We need a roof over the lidar slot in the front of a reception robot's base, so that nobody looks up into the works. Take the base's centre as datum, with x to the rear.

- The base ring's top is a flat strip from x = -89 to -70 mm. Two M4 screws go down through it at x = -78, y = ±150 mm, and can clamp your part. Ahead of the strip is open slot.
- Behind the strip, the ring's opening widens from (-70, ±192) to (-42, ±224) mm.
- The lidar, 76 mm across, stands at x = -198 mm and passes through your part. The ring is a bumper and shifts up to 5 mm against the lidar and the skirt.
- The skirt's inside is at a radius of 250 mm. Its hem is 3 mm above the ring, and your part must slide out beneath it once the lidar has been lifted out through its hole.

It carries only itself, indoors. 1,000 a year.

The part is a shelf held along its rear edge, so it must be light, stiff and thin. I cut it by laser from 2 mm aluminium 5052-H32 and powder coat it. That leaves 1 mm under the hem when it slides out.

From the screws to the front edge it overhangs 166 mm. Treated as a plain strip, it sags about 0.1 mm under its own weight.

The front follows a radius of 244 mm, 6 mm inside the skirt, which covers the 5 mm of bumper travel. The lidar hole is 88 mm, giving 6 mm all round. This leaves a web only 2 mm wide at the very front, so the part needs care in handling until it is fitted.

The rear edge follows the ring's opening, out to the two corners. Two 4.5 mm holes take the ring's own screws, so no further fasteners are needed. Corners are rounded to 3 mm.

The part in build123d (millimetres):

```python
"""Slot ceiling."""

from build123d import *

BASE_OPENING = [(-70, 192), (-42, 224), (48, 224), (205, 100)]
SHEET = 2
CLEAR = {3: 3.4, 4: 4.5, 5: 5.5, 6: 6.6, 8: 9}  # ISO 273 clearance holes
LIDAR_X = -198
LIDAR_D = 76
RING_LIDAR_HOLE, CEILING_R = LIDAR_D + 12, 244  # the base ring and the slot's ceiling on it give 5 mm in a bump
RING_POSTS = [(-78, -150), (-78, 150), (150, -168), (150, 168)]


def both_sides(points):
    """Half an outline, completed across the X axis."""
    return [*points, *[(x, -y) for x, y in reversed(points)]][::-1]


with BuildPart() as ceiling:
    with BuildSketch() as outline:
        Polygon(*both_sides([*BASE_OPENING[:2], (-42, 300), (-300, 300)])[::-1], align=None)
        Circle(CEILING_R, mode=Mode.INTERSECT)
        fillet(outline.vertices(), 3)
        with Locations(*RING_POSTS[:2]):
            Circle(CLEAR[4] / 2, mode=Mode.SUBTRACT)
        with Locations((LIDAR_X, 0)):
            Circle(RING_LIDAR_HOLE / 2, mode=Mode.SUBTRACT)
    extrude(amount=SHEET)

result = ceiling.part
```
